- Carries one side of a sliding carriage on a 20 mm guide shaft, and locates that carriage across the shaft.
- Runs on two LM20UU ball bushings, 32 mm outside and 42 mm long, kept in by a plate at each end with two M4 screws, and held apart by a loose plastic spacer in the bore.
- Datum: shaft axis, at the middle of the housing. X runs along the shaft.
- Side plate: its face is parallel to the shaft, 86 mm away. Four M6 at X ±48, 13 mm above and below the axis; two 5 mm dowels at X ±48 on the axis.
- Pusher plate: lies 20 mm below the axis, with M6 screws at X ±48, 29 and 49 mm toward the side plate.
- Load: 31 N m tipping along the shaft in a sideways stop, and about 300 N of push.
- Room: 25 mm above the axis, 120 mm along the shaft.
- 80 a year, in dust.

The tipping moment decides the length. With the bushings at the ends of a 108 mm bore their centres are 66 mm apart, and 31 N m becomes 31 / 0.066 = 470 N on each.

I mill the piece from 6061-T6, with one straight 32 mm bore that both bushings share, so they line up. A round bore also fixes the carriage across the shaft. The body is 40 mm high, which leaves 4 mm of wall over the bore and puts the underside where the pusher plate bolts on.

Two arms, 12 mm wide, reach the side plate at the ends of the housing. The metal between them would carry little, so it is cut away, with 10 mm corner radii for the cutter. Each arm's end takes two M6 threads 16 mm deep and a dowel hole between them; two more threads in its underside hold the pusher plate. The retainer threads sit on a diagonal, at 15 mm each way, where the square section has room beside the bore.

The part in CadQuery (millimetres):

```python
"""Guide housing."""

import cadquery as cq

LEAD = 0.5  # lead-in chamfer at both ends of the bore
M4 = (4, 0.7)
M6 = (6, 1)
RUN_OUT, M6_DEPTH, M4_DEPTH, DOWEL_DEPTH = 3, 16, 10, 11  # blind holes
GUIDE_Y = 141
BUSH_D = 32
HOUSING_L, HOUSING_H, HOUSING_ARM, HOUSING_R = 108, 40, 12, 10
RETAINER_HOLE = 15
ARM_XS = (-(HOUSING_L - HOUSING_ARM) / 2, (HOUSING_L - HOUSING_ARM) / 2)
HOUSING_SCREW = 13
DOWEL_D = 5
PUSHER_HOLES = (29, 49)  # from the guide shaft toward the side plate
CHEEK_Y, CHEEK_T = 47, 8
HOUSING_REACH = GUIDE_Y - CHEEK_Y - CHEEK_T

SIDES = (-1, 1)


def drill(places, d, depth):
    """Blind holes from each place along its -Z, ending in the drill's point."""
    profile = [(0, 0), (d / 2, 0), (d / 2, -depth), (0, -depth - 0.3 * d)]
    hole = cq.Workplane("XZ").polyline(profile).close().revolve().val()
    return places.eachpoint(lambda loc: hole.moved(loc), True)


def tap(places, size, depth):
    """Blind threads, and the tap drill's hole beyond them."""
    r, drill_d = size[0] / 2, tap_drill(size)
    end = depth + RUN_OUT
    profile = [
        (0, 0),
        (r, 0),
        (r, -depth),
        (drill_d / 2, -depth),
        (drill_d / 2, -end),
        (0, -end - 0.3 * drill_d),
    ]
    hole = cq.Workplane("XZ").polyline(profile).close().revolve().val()
    return places.eachpoint(lambda loc: hole.moved(loc), True)


def tap_drill(size):
    return round(size[0] - size[1], 1)


def housing_body():
    """The guide housing: the shaft runs along X, and two arms reach along Y to the cheek, which is the side plate."""
    opening = (
        cq.Workplane("XY")
        .box(HOUSING_L - 2 * HOUSING_ARM, 2 * HOUSING_REACH, HOUSING_H, centered=(True, False, True))
        .edges("|Z")
        .fillet(HOUSING_R)
        .translate((0, HOUSING_H / 2, 0))
    )
    return (
        cq.Workplane("XY")
        .box(HOUSING_L, HOUSING_REACH + HOUSING_H / 2, HOUSING_H, centered=(True, False, True))
        .translate((0, -HOUSING_H / 2, 0))
        .cut(opening)
    )


housing = housing_body().cut(cq.Workplane("YZ").circle(BUSH_D / 2).extrude(HOUSING_L / 2, both=True))
housing = housing.faces("<X or >X").edges("%CIRCLE").chamfer(LEAD)

for s in SIDES:
    end = cq.Workplane(cq.Plane(origin=(s * HOUSING_L / 2, 0, 0), xDir=(0, 1, 0), normal=(s, 0, 0)))
    places = end.pushPoints([(k * RETAINER_HOLE, s * k * RETAINER_HOLE) for k in SIDES])
    housing = housing.cut(tap(places, M4, M4_DEPTH))

# local x runs along Z, local y along X
arm_ends = cq.Workplane("ZX", origin=(0, HOUSING_REACH, 0))
screws = arm_ends.pushPoints([(s * HOUSING_SCREW, x) for x in ARM_XS for s in SIDES])
housing = housing.cut(tap(screws, M6, M6_DEPTH))
dowels = arm_ends.pushPoints([(0, x) for x in ARM_XS])
housing = housing.cut(drill(dowels, DOWEL_D, DOWEL_DEPTH))

# local x runs along Y, local y along X
underside = cq.Workplane("YX", origin=(0, 0, -HOUSING_H / 2))
pushers = underside.pushPoints([(y, x) for x in ARM_XS for y in PUSHER_HOLES])
housing = housing.cut(tap(pushers, M6, M6_DEPTH))

result = housing
```
